Please design the retainer that keeps a hydraulic cylinder's rod eye on its upright crank pin.

The pin is 40 mm in diameter with a flat top, tapped M20 on its axis, 33 mm deep. The eye is 48 mm wide on a journal 50 mm long, so it has 2 mm to float. Its upper face is a flat ring about 59 mm in outside diameter round a bronze bush. The retainer is clamped on the pin's top by an M20 × 40 bolt with a 3.4 mm locking washer, and has to stop the eye from climbing off as it swings through 80°.

The cylinder pulls square to the pin, so only slight misalignment pushes the eye toward the retainer, and its weight when the grabber turns over to empty the cart. Room above and around is free to 42 mm from the axis, where the lip of a cover passes. The place is wet and gritty. We need 600 a year.

The eye pushes up only lightly, so the part has to overlap it and stay flat under the bolt. A plain disc does both, laser-cut from S355 and painted.

It is 70 mm in diameter. That overlaps the eye's 59 mm face by more than 5 mm all round, so the eye cannot catch on the rim, and it stays within the 42 mm radius allowed. The hole is 21 mm for the M20 bolt.

At 8 mm thick the disc stays stiff where it overhangs the pin by 15 mm. The thickness also suits the bolt: 40 − 3.4 − 8 leaves 28.6 mm in the thread, short of its 33 mm depth, so the bolt clamps the disc before it can bottom. The disc rests on the pin and not on the eye, which keeps its 2 mm of float.

The part in FreeCAD (millimetres):

```python
"""Post washer."""

import FreeCAD as App
import Part
from FreeCAD import Vector

POST_D = 70
POST_WASHER_T = 8

washer = Part.makeCylinder(POST_D / 2, POST_WASHER_T)
bore = Part.makeCylinder(21 / 2, POST_WASHER_T + 2, Vector(0, 0, -1))

result = washer.cut(bore)
Part.show(result)
```
